This plate closes the electronics stack of a pan-tilt camera and carries the moving top.

Datum: pan axis, x to the rear. Below are four M2.5 posts at x ±29, y ±24.5. On top stand four 5 mm pillars, M3, at x ±17, y ±17; they bring down up to 2.94 N m about the axis. A servo hangs just above, with two plug sockets centred at x -13.7, y ±5, together 20 mm long, wired from below.

A driver board lies 15 mm under the plate and ends at x 32.5, with parts up to 12 mm high. Its slide switch at x 18, y -26 is worked from above.

Find places for an SMA antenna socket (1/4-36), an M8 power socket reaching 13 mm below the top face, and a display with screws 34 mm apart, read from above. A lamp lead with a 6 x 4 mm plug passes through, and that lead and the tilt servo's must be held. 2,000 a year, indoors.

The power socket decides the length. It reaches 11.5 mm below the sheet, which leaves 3.5 mm over the board, so it can't stand above 12 mm parts. I run the plate back to x 50 and put socket and display behind the board's edge. That makes it 82.5 x 56 mm, laser-cut from 1.5 mm 5052, tumbled and anodised black.

Between the posts both long edges step in to y ±21, which leaves the switch open to a finger. An 18 x 22 mm window sits under the servo's sockets. The display shows through an 8 x 25 mm window.

The lamp lead's hole is 8 mm, so its plug goes through, and it is chamfered on both faces because the lead bends against its edges as the head turns. Two slots leave a 4.2 mm web between them: one tie round it holds one lead above and one below, so neither pulls on its plug. The post holes are countersunk for M2.5 screws.

The part in FreeCAD (millimetres):

```python
"""Deck plate."""

import math

import FreeCAD as App
import Part
from FreeCAD import Vector

SHEET = 1.5
M2_CLEAR = 2.2
M25_CLEAR = 2.7
M3_CLEAR = 3.4
M25_SINK = 4.7  # head of ISO 7046 M2.5
POST_X, POST_Y = 29, 24.5  # Raspberry Pi hole pattern, 58 x 49
PILLAR_XY = 17
POSTS = [(i * POST_X, j * POST_Y) for i in (-1, 1) for j in (-1, 1)]
PILLARS = [(i * PILLAR_XY, j * PILLAR_XY) for i in (-1, 1) for j in (-1, 1)]
TIE_SLOT = (6, 2.5)
DECK_HALF = [(-32.5, 0, 0), (-32.5, 28, 3), (-25, 28, 3), (-25, 21, 1.5), (-3.5, 21, 1.5), (-3.5, 15, 1.5), (3.5, 15, 1.5),
             (3.5, 21, 1.5), (25, 21, 1.5), (25, 28, 3), (47, 28, 1.5), (50, 25, 1.5), (50, 0, 0)]
BUS_WINDOW_AT, BUS_WINDOW = (-11, 0), (18, 22)  # under the pan servo's sockets
LAMP_HOLE_AT, LAMP_HOLE, LAMP_SINK = (27.5, -14.5), 8, 9  # passes the lamp's plug; chamfered on both faces
TIE_AT, TIE_WEB = (12, -8.5), 4.2  # one tie holds the tilt lead on this web and the lamp lead under it
ANTENNA_AT = (28, 16)
SMA_HOLE = 6.5
JACK_AT = (41.6, -21)
JACK_HOLE = 8.2
DISPLAY_AT, DISPLAY_WINDOW, DISPLAY_PITCH = (41.6, 5.8), (8, 25), 34
DISPLAY_SCREWS = [(DISPLAY_AT[0], DISPLAY_AT[1] + k * DISPLAY_PITCH / 2) for k in (-1, 1)]


def outline(corners):
    """A face from corners given as x, y, radius."""
    points = [Vector(x, y, 0) for x, y, _ in corners]
    arcs = []
    for i, (x, y, radius) in enumerate(corners):
        corner = points[i]
        back = (points[i - 1] - corner).normalize()
        ahead = (points[(i + 1) % len(points)] - corner).normalize()
        half_angle = back.getAngle(ahead) / 2
        reach = radius / math.tan(half_angle)
        middle = (back + ahead).normalize() * (radius / math.sin(half_angle) - radius)
        arcs.append(Part.Arc(corner + back * reach, corner + middle, corner + ahead * reach).toShape())
    edges = []
    for i, arc in enumerate(arcs):
        following = arcs[(i + 1) % len(arcs)]
        edges += [arc, Part.makeLine(arc.Vertexes[-1].Point, following.Vertexes[0].Point)]
    return Part.Face(Part.Wire(edges))


def both_sides(half):
    """The corners of a half that starts and ends on the X axis, with their mirror image."""
    return half[1:-1] + [(x, -y, r) for x, y, r in half[-2:0:-1]]


def window(place, size, radius):
    x, y = place
    dx, dy = size[0] / 2, size[1] / 2
    return outline([(x - dx, y - dy, radius), (x + dx, y - dy, radius), (x + dx, y + dy, radius), (x - dx, y + dy, radius)])


def slot(x, y, length, width):
    r = width / 2
    dx = length / 2 - r
    return Part.Face(Part.Wire([
        Part.makeLine(Vector(x - dx, y - r, 0), Vector(x + dx, y - r, 0)),
        Part.Arc(Vector(x + dx, y - r, 0), Vector(x + dx + r, y, 0), Vector(x + dx, y + r, 0)).toShape(),
        Part.makeLine(Vector(x + dx, y + r, 0), Vector(x - dx, y + r, 0)),
        Part.Arc(Vector(x - dx, y + r, 0), Vector(x - dx - r, y, 0), Vector(x - dx, y - r, 0)).toShape(),
    ]))


up = Vector(0, 0, SHEET)
plate = outline(both_sides(DECK_HALF)).extrude(up)

for places, d in ((POSTS, M25_CLEAR), (PILLARS, M3_CLEAR), (DISPLAY_SCREWS, M2_CLEAR), ([ANTENNA_AT], SMA_HOLE), ([JACK_AT], JACK_HOLE),
                  ([LAMP_HOLE_AT], LAMP_HOLE)):
    for x, y in places:
        plate = plate.cut(Part.makeCylinder(d / 2, SHEET, Vector(x, y, 0)))

for place, size, radius in ((BUS_WINDOW_AT, BUS_WINDOW, 3), (DISPLAY_AT, DISPLAY_WINDOW, 1)):
    plate = plate.cut(window(place, size, radius).extrude(up))

for k in (-1, 1):
    y = TIE_AT[1] + k * (TIE_WEB + TIE_SLOT[1]) / 2
    plate = plate.cut(slot(TIE_AT[0], y, *TIE_SLOT).extrude(up))

# 90 degree countersinks, as deep as they are wider than the hole
depth = (M25_SINK - M25_CLEAR) / 2
for x, y in POSTS:
    plate = plate.cut(Part.makeCone(M25_CLEAR / 2, M25_SINK / 2, depth, Vector(x, y, SHEET - depth)))

depth = (LAMP_SINK - LAMP_HOLE) / 2
x, y = LAMP_HOLE_AT
plate = plate.cut(Part.makeCone(LAMP_HOLE / 2, LAMP_SINK / 2, depth, Vector(x, y, SHEET - depth)))
plate = plate.cut(Part.makeCone(LAMP_SINK / 2, LAMP_HOLE / 2, depth, Vector(x, y, 0)))

result = plate
Part.show(result)
```
